The right half of a combat robot's front has to slide under an opponent and shield the wheel behind it. Three a year.

Datum: s runs up the slope from the toe, y outward from the robot's middle, mm.
- Seat: a plane at 35 degrees to the floor, from s 8 to 49.5 and y 32.5 to 86.
- Five M4 threads in it: s 28.5 at y 38, 58 and 78; s 38 at y 48 and 68. No screw head may stand out.
- Front tyre: 45 mm in diameter, y 90.5 to 111; its axle is 72 mm behind the toe.
- An upright stands at y 22 to 28, from 50 mm behind the toe rearward. The robot may reach y 155.
- The toe runs just above a flat floor.
- Ram: 400 N rearward at s 28.5, y 58.
- The robot is close to its mass limit.

The sheet must take blows without cracking and weigh little. Grade 2 titanium, 2 mm thick, bends cold and weighs 0.57 of what steel would. It is laser-cut, bent, countersunk and ground.

The flat runs from y 32 to 107 over the whole seat, so a ram goes straight into what stands behind it. Beyond that, a wing folds back 40 degrees and reaches y 139, past the tyre, which the sheet alone leaves bare above 28 mm. It is the weak end: I estimate that about 180 N at its tip bends it for good.

The inner edge turns down 45 degrees, which stiffens it. Its inside radius is 4 mm, twice the thickness; the wing's is 10 mm. The toe's inner corner is rounded to 20 mm.

The lower edge, wing included, is ground level with the floor, so no gap opens under the folded part. The countersinks are 9.4 mm wide, which sets the heads flush: 8.4 mm is the rim of an ISO 14581 M4 head, but its cone is laid out to 9.4 mm, so in countersinks of 8.4 mm the heads would stand out by up to 0.5 mm. The heads reach 0.7 mm below the sheet, so I ask the seat's designer to give the mouths of the five threads a 90 degree countersink too, 5.6 mm wide at the seat.

The model, in FreeCAD:

```python
"""Right wedge. X runs up the slope, and the upper face lies in z = 0."""

import FreeCAD as App
import Part
from FreeCAD import Vector
from math import cos, radians, sin

WEDGE_T, WEDGE_L, WEDGE_SLOPE = 2, 49, 35
WEDGE_LAND = 0.3
WEDGE_FLAT_Y = (32, 107)
LIP_ANGLE, LIP_R, LIP_L = 45, 4, 5.5  # the inner edge, turned down
CORNER_Y, CORNER_R = 39, 20  # where the toe starts to curve into the inner edge
WING_ANGLE, WING_R = 40, 10
WING_EDGE = ((46.3, 8), (42.3, 15.5), (32.5, 32.5))  # s, and distance from the bend
WEDGE_SCREW_Y, WEDGE_SCREW_PITCH, WEDGE_ROWS = 58, 20, (28.5, 38)
WEDGE_SCREWS = [(WEDGE_ROWS[abs(k) % 2], WEDGE_SCREW_Y + k * WEDGE_SCREW_PITCH / 2) for k in range(-2, 3)]
WEDGE_SINK_D, WEDGE_HOLE_D = 9.4, 5.6  # for ISO 14581 M4: the head's rim is 8.4, but its cone is laid out to 9.4


def bend_end(y, way, angle, radius):
    """The plane of the upper face beyond a bend that starts at y: X up the slope, Y along the section toward +y."""
    outer = radius + WEDGE_T
    origin = Vector(0, y + way * outer * sin(radians(angle)), -outer * (1 - cos(radians(angle))))
    return App.Placement(origin, App.Rotation(Vector(1, 0, 0), -way * angle))


def yz(plane, u, n):
    """The point of the section at u along the plane and n above it."""
    return plane.multVec(Vector(0, u, n))


lip, wing = bend_end(WEDGE_FLAT_Y[0], -1, LIP_ANGLE, LIP_R), bend_end(WEDGE_FLAT_Y[1], 1, WING_ANGLE, WING_R)
# Halfway round each bend
lip_mid = bend_end(WEDGE_FLAT_Y[0], -1, LIP_ANGLE / 2, LIP_R)
wing_mid = bend_end(WEDGE_FLAT_Y[1], 1, WING_ANGLE / 2, WING_R)
reach = WING_EDGE[-1][1]

flats, lip_bends, wing_bends = [], [], []
for n in (0, -WEDGE_T):
    start, end = Vector(0, WEDGE_FLAT_Y[0], n), Vector(0, WEDGE_FLAT_Y[1], n)
    flats.append(Part.makeLine(start, end))
    lip_bends.append(Part.Arc(start, yz(lip_mid, 0, n), yz(lip, 0, n)).toShape())
    wing_bends.append(Part.Arc(end, yz(wing_mid, 0, n), yz(wing, 0, n)).toShape())
lip_lines = Part.makePolygon(
    [yz(lip, 0, -WEDGE_T), yz(lip, -LIP_L, -WEDGE_T), yz(lip, -LIP_L, 0), yz(lip, 0, 0)]
)
wing_lines = Part.makePolygon(
    [yz(wing, 0, 0), yz(wing, reach, 0), yz(wing, reach, -WEDGE_T), yz(wing, 0, -WEDGE_T)]
)
outline = Part.Wire(
    [flats[0], wing_bends[0]]
    + wing_lines.Edges
    + [wing_bends[1], flats[1], lip_bends[1]]
    + lip_lines.Edges
    + [lip_bends[0]]
)
wedge = Part.Face(outline).extrude(Vector(WEDGE_L, 0, 0))

# The wing's raked upper edge
low = -(WEDGE_T + 1)
bend_corner = Vector(WEDGE_L, 0, low)
edge_points = [Vector(s, d, low) for s, d in WING_EDGE]
rake_arc = Part.Arc(bend_corner, edge_points[0], edge_points[1]).toShape()
rake_lines = Part.makePolygon(
    edge_points[1:] + [Vector(WEDGE_L + 1, reach, low), Vector(WEDGE_L + 1, 0, low), bend_corner]
)
rake = Part.Face(Part.Wire([rake_arc] + rake_lines.Edges)).extrude(Vector(0, 0, 2 * (WEDGE_T + 1)))
rake.Placement = wing
wedge = wedge.cut(rake)

# The rounded inner corner
arc_start, arc_end = Vector(CORNER_R, CORNER_Y - CORNER_R, -WING_R), Vector(0, CORNER_Y, -WING_R)
arc_mid = Vector(CORNER_R * (1 - cos(radians(45))), CORNER_Y - CORNER_R * sin(radians(45)), -WING_R)
corner_arc = Part.Arc(arc_start, arc_mid, arc_end).toShape()
corner_lines = Part.makePolygon([arc_end, Vector(0, 0, -WING_R), Vector(CORNER_R, 0, -WING_R), arc_start])
corner = Part.Face(Part.Wire([corner_arc] + corner_lines.Edges)).extrude(Vector(0, 0, 2 * WING_R))
wedge = wedge.cut(corner)

# The edge is ground level with the floor
ground = Part.makeBox(200, 200, 100, Vector(-100, 0, -100))
ground.Placement = App.Placement(Vector(0, 0, -WEDGE_LAND), App.Rotation(Vector(0, 1, 0), WEDGE_SLOPE))
wedge = wedge.cut(ground)

for x, y in WEDGE_SCREWS:
    top, down = Vector(x, y, 0), Vector(0, 0, -1)
    wedge = wedge.cut(Part.makeCylinder(WEDGE_HOLE_D / 2, WEDGE_T + 5, Vector(x, y, 1), down))
    wedge = wedge.cut(Part.makeCone(WEDGE_SINK_D / 2, 0, WEDGE_SINK_D / 2, top, down))

result = wedge.removeSplitter()
Part.show(result)
```
